- Closes the battery bay under a toy quadcopter. Opened by thumb at every charge, no tools.
- Datum: hinge axis, y forward, z up. The bay is 29.2 wide, from y 2.2 back to y −58.8; its rim is at z −2.2 and its ceiling at z 10.1. The front wall stops higher, at z 2.2, so that the door can swing through under it. Four ribs on the side walls end at z 4.0, where they stop the rails of the closed door.
- Hinge: two 1.5 mm pins reach in from the sides to 11.9 mm from the middle.
- Catch: a window in the rear wall, 7.2 wide, z 0.65 to 2.7. The wall ends at y −60.6; below z −0.5 it is open over 13 mm.
- The cell's underside is at z 1.1; a 3 mm foam pad on the door must be squeezed to about 2.1.
- A connector lies behind the cell, back to y −53.
- Opens 180° and rests on two ribs 8.5 mm ahead of the axis, at z 1.9. Expect 5 N at its open tip.
- 100,000 a year, dropped and scuffed.

Hinge, panel and latch can be a single ABS moulding, which saves a spring and its assembly. The panel is 0.9 mm thick and 28.6 mm wide, 0.3 mm clear on each side. Its inner face lies at z −1.0, which squeezes the pad to 2.1 mm. Two rails 5 mm high stiffen it.

The latch is an upright loop, 12 mm wide with 1.1 mm legs. Folding the spring up and back gives it length in the little space behind the connector. A barb on the outer leg reaches 0.7 mm into the window, and a thumb tab passes under the wall to the outside. Turning the leg 8° moves the barb about 1 mm, enough to free it. A small window under the barb lets the mould form it.

The front edge curls round the hinge axis at 1.9 mm radius, so the open door lies flat on the ribs at z 1.9. The knuckles are bored 1.8 mm to turn freely on the pins.

CAD program (FreeCAD, mm):

```python
"""Battery door."""

import FreeCAD as App
import Part
from FreeCAD import Vector
from math import radians, sqrt, tan

BELLY = 18  # the bay's rim lies this far below the shell's z = 0
WALL = 0.9
DRAFT = 1
PIN_DRAFT = 0.6
LEAD_IN = 0.3
BAY_W, BAY_FRONT, BAY_REAR, BAY_CORNER_R, BAY_CEILING = 29.2, 31, -30, 0.6, -5.7
DOOR_PLAY, DOOR_INSET, DOOR_RAIL_H, DOOR_RAIL_T, DOOR_LIP_H, KNUCKLE_R, KNUCKLE_W = 0.3, 0.3, 5, 1, 1.2, 1.9, 3
HINGE_Y, HINGE_Z = BAY_FRONT - DOOR_PLAY - KNUCKLE_R, -BELLY + DOOR_INSET + KNUCKLE_R
HINGE_PIN_D = 1.5
HINGE_PLAY = 0.3
DOOR_RIB = (1.5, 0.9)
DOOR_TOP = -BELLY + DOOR_INSET + WALL
LATCH_W = 12
LATCH_T = 1.1
LATCH_BEND = (-26.9, -8.6)
LATCH_GAP = 1.4
LATCH_LEAN = 0.2
BARB_W, BARB_Z, BARB_GRIP, BARB_H, BARB_RELIEF, BARB_LAND = 6, -15.1, 0.7, 2.8, 0.4, 0.35
THUMB_Y, THUMB_H = -34.4, 3.6  # the latch's thumb tab stands free behind the catch bar


def slab(length, width, z0, z1, draft=PIN_DRAFT):
    """A rib or pad, length by width at z0, that widens by its draft toward z1."""
    grow = abs(z1 - z0) * tan(radians(draft))
    sections = []
    for z, g in ((z0, 0), (z1, grow)):
        x, y = length / 2 + g, width / 2 + g
        sections.append(Part.makePolygon([Vector(-x, -y, z), Vector(x, -y, z), Vector(x, y, z), Vector(-x, y, z), Vector(-x, -y, z)]))
    return Part.makeLoft(sections, True, True)


def bore(d, mouth, end, side, lead=LEAD_IN, angle=30):
    """A plain hole along x from its mouth to its end, with a lead-in."""
    axis = Vector(side, 0, 0)
    hole = Part.makeCylinder(d / 2, mouth - end, axis * end, axis)
    funnel = Part.makeCone(d / 2, d / 2 + lead * tan(radians(angle)), lead, axis * (mouth - lead), axis)
    return hole.fuse(funnel)


BAY_L = BAY_FRONT - BAY_REAR
DOOR_W, BARB_WINDOW = BAY_W - 2 * DOOR_PLAY, (BARB_W + 2 * DOOR_PLAY, 2)


def door_side(y, z):
    """A point of the side view, in the shell's y and z."""
    return Vector(0, y - HINGE_Y, z - HINGE_Z)


def extrude_both(edges, width):
    """A side view's closed outline, extruded to a width centred on x = 0."""
    face = Part.Face(Part.Wire(edges))
    face.translate(Vector(-width / 2, 0, 0))
    return face.extrude(Vector(width, 0, 0))


def latch_width():
    """The latch's drafted sides."""
    room = slab(LATCH_W, 12, -BELLY, BAY_CEILING, -DRAFT)
    return room.translated(Vector(0, BAY_REAR - HINGE_Y, -HINGE_Z))


def make_latch():
    (y, z), gap, bottom, leg = LATCH_BEND, LATCH_GAP / 2, DOOR_TOP - WALL, BAY_REAR + DOOR_PLAY
    rear = [(y - gap - LATCH_T, z), (leg, BARB_Z), (leg, bottom + LATCH_T), (THUMB_Y + LATCH_T + 0.1, bottom + LATCH_T), (THUMB_Y + LATCH_T, bottom + THUMB_H),
            (THUMB_Y + 0.1, bottom + THUMB_H), (THUMB_Y, bottom), (leg + LATCH_T, bottom), (leg + LATCH_T + LATCH_LEAN, BARB_Z), (y - gap, z)]
    front = [(y + gap, z), (y + gap + LATCH_LEAN, bottom), (y + gap + LATCH_T + LATCH_LEAN, bottom), (y + gap + LATCH_T, z)]
    inner = Part.Arc(door_side(y - gap, z), door_side(y, z + gap), door_side(y + gap, z)).toShape()
    outer = Part.Arc(door_side(y + gap + LATCH_T, z), door_side(y, z + gap + LATCH_T), door_side(y - gap - LATCH_T, z)).toShape()
    spring = Part.makePolygon([door_side(*p) for p in rear]).Edges + [inner]
    spring += Part.makePolygon([door_side(*p) for p in front]).Edges + [outer]
    latch = extrude_both(spring, 2 * LATCH_W)
    corner = door_side(THUMB_Y + 2 * LATCH_T, bottom + WALL)
    latch = latch.makeFillet(LEAD_IN, [e for e in latch.Edges if e.BoundBox.XLength > LATCH_W
                                       and e.CenterOfMass.y < corner.y and e.CenterOfMass.z > corner.z])
    latch = latch.common(latch_width())

    # the tool forms the barb through this window
    window = Part.makeBox(BARB_WINDOW[0], BARB_WINDOW[1], LATCH_T,
                          Vector(-BARB_WINDOW[0] / 2, leg - BARB_WINDOW[1] - HINGE_Y, bottom - HINGE_Z))
    latch = latch.cut(window)

    barb = [(leg + 0.6, BARB_Z), (leg + 0.6, BARB_Z + BARB_H), (BAY_REAR - BARB_GRIP, BARB_Z + BARB_RELIEF + BARB_LAND),
            (BAY_REAR - BARB_GRIP, BARB_Z + BARB_RELIEF), (leg, BARB_Z)]
    barb = Part.makePolygon([door_side(*p) for p in barb + barb[:1]])
    return latch.fuse(extrude_both(barb.Edges, BARB_W)).removeSplitter()


def make_battery_door():
    leg = BAY_REAR + DOOR_PLAY
    notch_y = LATCH_BEND[0] + LATCH_GAP / 2 + LATCH_LEAN - HINGE_Y

    plate = Part.makeBox(DOOR_W, HINGE_Y - leg, WALL, Vector(-DOOR_W / 2, leg - HINGE_Y, -KNUCKLE_R))
    plate = plate.makeFillet(BAY_CORNER_R, [e for e in plate.Edges if e.BoundBox.ZLength > WALL / 2
                                            and e.CenterOfMass.y < leg - HINGE_Y + 0.1])
    plate = plate.cut(Part.makeBox(LATCH_W + 2, BAY_L, 3 * WALL, Vector(-LATCH_W / 2 - 1, notch_y - BAY_L, -KNUCKLE_R - WALL)))

    # curled front edge
    r, r_in, c = KNUCKLE_R, KNUCKLE_R - WALL, sqrt(0.5)
    curl = [Part.Arc(Vector(0, 0, -r), Vector(0, r * c, -r * c), Vector(0, r, 0)).toShape()]
    curl += Part.makePolygon([Vector(0, r, 0), Vector(0, r, DOOR_LIP_H), Vector(0, r_in, DOOR_LIP_H), Vector(0, r_in, 0)]).Edges
    curl.append(Part.Arc(Vector(0, r_in, 0), Vector(0, r_in * c, -r_in * c), Vector(0, 0, -r_in)).toShape())
    curl.append(Part.makeLine(Vector(0, 0, -r_in), Vector(0, 0, -r)))
    parts = [extrude_both(curl, DOOR_W)]

    knuckle = [Part.Arc(Vector(0, 0, -r), Vector(0, r * c, r * c), Vector(0, -r, 0)).toShape()]
    knuckle += Part.makePolygon([Vector(0, -r, 0), Vector(0, -r, -r), Vector(0, 0, -r)]).Edges
    knuckle = extrude_both(knuckle, KNUCKLE_W)
    rail = HINGE_Y - leg - 2 * BAY_CORNER_R
    for s in (1, -1):
        parts.append(knuckle.translated(Vector(s * (DOOR_W - KNUCKLE_W) / 2, 0, 0)))
        # stiffening rails
        stiffener = slab(DOOR_RAIL_T, rail, WALL - KNUCKLE_R, WALL - KNUCKLE_R + DOOR_RAIL_H, -PIN_DRAFT)
        parts.append(stiffener.translated(Vector(s * (DOOR_W - DOOR_RAIL_T - 0.1) / 2, -rail / 2, 0)))

    # ties the latch to the rails
    rib = slab(DOOR_W - WALL, DOOR_RIB[0], WALL - KNUCKLE_R, WALL - KNUCKLE_R + DOOR_RIB[1], -DRAFT)
    parts.append(rib.translated(Vector(0, notch_y + DOOR_RIB[0] / 2 + 0.1, 0)))

    door = plate
    for part in parts:
        door = door.fuse(part).removeSplitter()
    for s in (1, -1):
        door = door.cut(bore(HINGE_PIN_D + HINGE_PLAY, DOOR_W / 2, DOOR_W / 2 - KNUCKLE_W, s))
    return door.fuse(make_latch()).removeSplitter()


result = make_battery_door()
Part.show(result)
```
